- Guides about 15 m³/h of water into and past an axial impeller in a pool robot.
- Datum: the pump's axis, z = 0 at the tops of two support posts.
- Posts: at x = ±47 mm, 7.2 mm across at the top, cored for 3.5 mm screws.
- Impeller: 61 mm across, from z = 6 to 24. It must lift out upward for cleaning.
- Above, an outlet guard with a bore of about 62 mm ends at z = 30.
- Below, the motor housing's top lies at z = -9.7, and a seal boss on it, 20 mm across, reaches z = -5.9. Water arrives from all sides through that space.
- A small tip gap matters for flow, but the blades must never touch.
- Submerged, chlorinated, out of the sun. Only light pressure loads.
- 40,000 a year.

Water turns from sideways to upward just below the blades, and a sharp edge there would choke the flow. The inlet is therefore a bell mouth of about 5 mm radius, leading into a tube that narrows slightly to 63 mm at the top.

Beside the impeller the tip gap is 1.1 to 1.3 mm. Two shallow cups, 2 mm deep, fit over the posts and centre the duct. Their play is about 0.23 mm, so at least 0.8 mm of gap remains, and the impeller still lifts out through the 63 mm end.

The tube ends at z = 29.5, half a millimetre under the guard, so little of the jet leaks back. Two ears, 2.4 mm thick, take the screws.

ABS is enough for light loads in the shade. Bell and bore both widen downward, so one core of the injection mould forms them in a single pull.

The part in CadQuery (millimetres):

```python
"""Pump duct. A bell mouth and a tube round the impeller"""

from math import radians, tan
import cadquery as cq

WALL = 2.5
DRAFT = 0.7
CLEAR = {2.9: 3.3, 3: 3.4, 3.5: 4, 4: 4.4, 4.2: 4.7}
BOSS = {2.9: 6.4, 3.5: 7.6, 4.2: 8.8}
DUCT_Z, DUCT_TOP, DUCT_D, DUCT_BELL, DUCT_POST_X = 160, 189.5, 63, 5, 47


def lean(height, draft=DRAFT):
    """How far a drafted wall of this height leans."""
    return abs(height) * tan(radians(draft))


def tube(outside, bore, z0, z1, at=(0, 0)):
    """A tube whose wall thins by its draft toward z1."""
    inset = lean(z1 - z0)
    return (
        cq.Workplane("XZ", origin=(*at, 0))
        .polyline([
            (bore / 2, z0),
            (outside / 2, z0),
            (outside / 2 - inset, z1),
            (bore / 2 + inset, z1),
        ])
        .close()
        .revolve(360, (0, 0), (0, 1))
    )


r, high = DUCT_D / 2, DUCT_TOP - DUCT_Z
waist = r + lean(high - DUCT_BELL)

duct = (
    cq.Workplane("XZ")
    .moveTo(waist + DUCT_BELL, 0)
    .radiusArc((waist, DUCT_BELL), DUCT_BELL + 0.2)
    .lineTo(r, high)
    .lineTo(r + WALL, high)
    .lineTo(waist + WALL, DUCT_BELL + 1)
    .lineTo(waist + DUCT_BELL + 1, WALL)
    .lineTo(waist + DUCT_BELL + 1.1, 0)
    .close()
    .revolve(360, (0, 0), (0, 1))
)

ears = (
    cq.Workplane("XY")
    .placeSketch(cq.Sketch().rect(2 * DUCT_POST_X + 13, 16).vertices().fillet(6))
    .extrude(WALL - 0.1, taper=DRAFT)
    .cut(cq.Workplane("XY").circle(waist + DUCT_BELL + 0.5).extrude(WALL))
)

boss = tube(11.6, BOSS[3.5] + 0.1, 0, -2, (DUCT_POST_X, 0))

holes = (
    cq.Workplane("XY")
    .pushPoints([(DUCT_POST_X, 0), (-DUCT_POST_X, 0)])
    .circle(CLEAR[3.5] / 2)
    .extrude(WALL)
)

result = duct.union(ears).union(boss).union(boss.mirror("YZ")).cut(holes)
```
